Two upright ribs carry the brush head of a washing robot, and this part ties them together and takes the blow when the head drops onto its depth stops. The ribs are 4 mm plates with their inner faces 501 mm apart, each with a 9 mm hole on the part's axis. Two rubber stops, 16 mm across, meet its body-side face 241 mm each side of the middle. They are centred 5 mm below the axis with the head level, and on the axis once it has sunk by its full 5 degrees, when the face leans so that their lower edges touch first. The hanging head presses on them with 275 N in all, and on uneven glass one stop may take it all. Expect constant splashing. Yearly need: 300.

Stock 30 × 30 slotted aluminium profile does this with a saw cut and two tapped holes. It is cut to 501 mm, and its core is tapped M8, 20 mm deep, at each end. One screw through each rib then holds it, with no brackets or welding.

Bending hardly matters: the stops land 9.5 mm from the ribs, so 275 N gives only 2.6 N m. The face matters more. Its slot is 8 mm wide, which leaves an 11 mm land below it, and the stop's lower edge bears on that land at every depth.

Since the stops press about 10 mm below the axis, they also twist the beam with up to 2.8 N m. The clamping of the two M8 screws holds that.

The model, in CadQuery:

```python
"""Head beam."""

import cadquery as cq

THICK = 4
RIB_X = 252.5
BEAM = 30
BEAM_L = 2 * RIB_X - THICK


def beam_slot():
    """One T-slot of the beam, open toward +x."""
    half = [(BEAM / 2, 4), (BEAM / 2 - 2.2, 4), (BEAM / 2 - 2.2, 8.2), (10, 8.2), (6, 4.2)]
    return [(x, -y) for x, y in half] + half[::-1]


BEAM_CORE, BEAM_TAP, BEAM_CELL, BEAM_CELLS = 6.8, 20, 4.2, 23.2

beam = (
    cq.Workplane("XY")
    .box(BEAM, BEAM, BEAM_L)
    .edges("|Z")
    .fillet(2)
    .faces(">Z")
    .workplane(origin=(0, 0, 0))
    .hole(BEAM_CORE)
    .rarray(BEAM_CELLS, BEAM_CELLS, 2, 2)
    .hole(BEAM_CELL)
)

slot = cq.Workplane("XY").polyline(beam_slot()).close().extrude(BEAM_L / 2, both=True)
for angle in (0, 90, 180, 270):
    beam = beam.cut(slot.rotate((0, 0, 0), (0, 0, 1), angle))

for end in (">Z", "<Z"):
    beam = beam.faces(end).workplane(origin=(0, 0, 0)).hole(8, BEAM_TAP)

result = beam
```
